Back plate of the frame along which a forklift's head shifts sideways; it rides up and down the mast. x from the middle, z from the lower edge, in mm.

- Joins an upper and a lower horizontal bar, each 20 thick and 1490 long, with outer faces 470 apart.
- Two roller brackets are welded to its rear at x ±213 to ±243, over the full height.
- Lift chains pull at x ±140.
- Loads: about 22 kNm tipping forward and 21 kNm sideways.
- Chain switches at (±140, 350): 20 mm opening, two M5 at ±25 in height.
- Cable way of 44 at (181, 245); junction box on M5 at (147, 140) and (297, 140); cable chain on M5 at (96, 118) and (112, 118).
- Rails run in front of it up to z 75 and down from z 395.
- Every kilogram is lifted with the load.
- 120 a year.

Both moments end in the two roller brackets, so the steel belongs around them and along the two bars. I laser cut one S355 plate, 1,490 x 470 x 20 mm, and take out what lies between.

The windows run from z 83 to 387, 8 mm clear of the rails. One is 160 mm wide in the middle, two are 75 mm wide, and the end ones are open to the outside from x ±515. Together they remove about 37 kg of 110. What stays is mainly a solid field from x 80 to 345 on each side, which backs the brackets and carries the chain switches, and a band along each bar.

Corners have 10 mm radii, as they carry stress. The M5 holes are tapped in the plate, so box and switches need no nuts. Cut edges are broken by 0.3 mm.

The part in build123d (millimetres):

```python
"""Frame plate."""

import functools
from build123d import *

SIDES = (-1, 1)
EDGE_BREAK = 0.3  # chamfer on the cut edges that a hand can meet
BREAK_FROM = 18  # shorter edges, in notches and small holes, go without it


def front(y=0):
    """Sketch plane (x, z) whose normal points to the rear."""
    return Plane.XZ.offset(-y)


def outline(*corners):
    """A closed outline through (u, v), or (u, v, size): a corner radius, or a chamfer if the size is negative."""
    with BuildSketch() as sketch:
        Polygon(*[c[:2] for c in corners], align=None)
        for u, v, size in (c for c in corners if len(c) == 3 and c[2]):
            (fillet if size > 0 else chamfer)(sketch.vertices().sort_by_distance((u, v, 0))[0], abs(size))
    face = sketch.sketch.face()
    return face if face.normal_at().Z > 0 else -face


def oblong(u0, u1, v0, v1, radius=0):
    return outline((u0, v0, radius), (u1, v0, radius), (u1, v1, radius), (u0, v1, radius))


def grid(us, vs):
    return [(u, v) for u in us for v in vs]


def pair(u, centre=0):
    return (centre - u, centre + u)


def discs(diameter, *centres):
    return [Face(Wire.make_circle(diameter / 2, Plane((u, v, 0)))) for u, v in centres or [(0, 0)]]


def creases(solid, outside, keep):
    """The sharp outside or inside edges of a solid whose middles pass the test."""
    beside = {}
    for face in solid.faces():
        for edge in face.edges():
            beside.setdefault(edge, []).append((face, edge))
    found = []
    for (one, edge), (other, _) in (faces for faces in beside.values() if len(faces) == 2 and keep(faces[0][1] @ 0.5)):
        turn = one.normal_at(edge @ 0.5).cross(other.normal_at(edge @ 0.5)).dot(edge % 0.5)
        if abs(turn) > 0.15 and (turn > 0) == outside:
            found.append(edge)
    return found


def edges_broken(as_cut, holes=True):
    """The last feature of a piece that lies open to the hand and is too large to be tumbled: a chamfer along its cut edges."""

    @functools.wraps(as_cut)
    def make():
        with BuildPart() as piece:
            add(as_cut())
            sunk = piece.faces().filter_by(GeomType.CONE).edges()
            sharp = [edge for edge in creases(piece.part, True, lambda p: True) if edge.length > BREAK_FROM and edge not in sunk]
            chamfer([edge for edge in sharp if holes or not edge.is_closed], EDGE_BREAK)
        return piece.part

    return make


OUTER_TIES = ((2485, 2625, 12.5), (2030, 2190, 12.5))
FREE_CHAIN_X = 140
SHEAVE_W = 46
SHEAVE_OFF = 28
PULLEY_SHOULDER = 30
SHEAVE_PIN_END = SHEAVE_OFF + SHEAVE_W / 2 + 3
CABLE_X = FREE_CHAIN_X - SHEAVE_OFF + SHEAVE_PIN_END + PULLEY_SHOULDER / 2  # the cables come down here from a pulley above
FRAME_HALF = 745
FRAME_H = 470
FRAME_T = 20
WINDOWS = ((-80, 80), (345, 420), (515, FRAME_HALF + 30))  # in the back plate, mirrored
SILL_T = 20
RAIL_H = 55
RAIL_TOP = SILL_T + RAIL_H
TRAY = (40, 20, 3)
DRAG = 30
DRAG_Z = RAIL_TOP + TRAY[2] + DRAG / 2
DRAG_FIXED = 110
DRAG_HOLES = grid((-14, 2), (25,))
BOX_AT = (222, 140)
BOX_HOLES = 150
FRAME_WAY = (245, 44)
SLACK_Z = (OUTER_TIES[0][0] - 45, 350)
SLACK_HOLES = 50
SLACK_WAY = 20


def slack_holes(x, z):
    return discs(SLACK_WAY, (x, z)) + discs(5, *grid((x,), pair(SLACK_HOLES / 2, z)))  # M5


@edges_broken
def make_frame_plate():
    with BuildPart() as plate:
        with BuildSketch(front(FRAME_T)):
            add(oblong(*pair(FRAME_HALF), 0, FRAME_H))
            add([oblong(*sorted((s * x0, s * x1)), RAIL_TOP + 8, FRAME_H - RAIL_TOP - 8, 10) for x0, x1 in WINDOWS for s in SIDES], mode=Mode.SUBTRACT)
            add([hole for x in pair(FREE_CHAIN_X) for hole in slack_holes(x, SLACK_Z[1])], mode=Mode.SUBTRACT)
            add(discs(5, *grid(pair(BOX_HOLES / 2, BOX_AT[0]), BOX_AT[1:]), *[(DRAG_FIXED + x, DRAG_Z + z) for x, z in DRAG_HOLES])
                + discs(FRAME_WAY[1], (CABLE_X, FRAME_WAY[0])), mode=Mode.SUBTRACT)
        extrude(amount=FRAME_T)
    return plate.part


result = make_frame_plate()
```
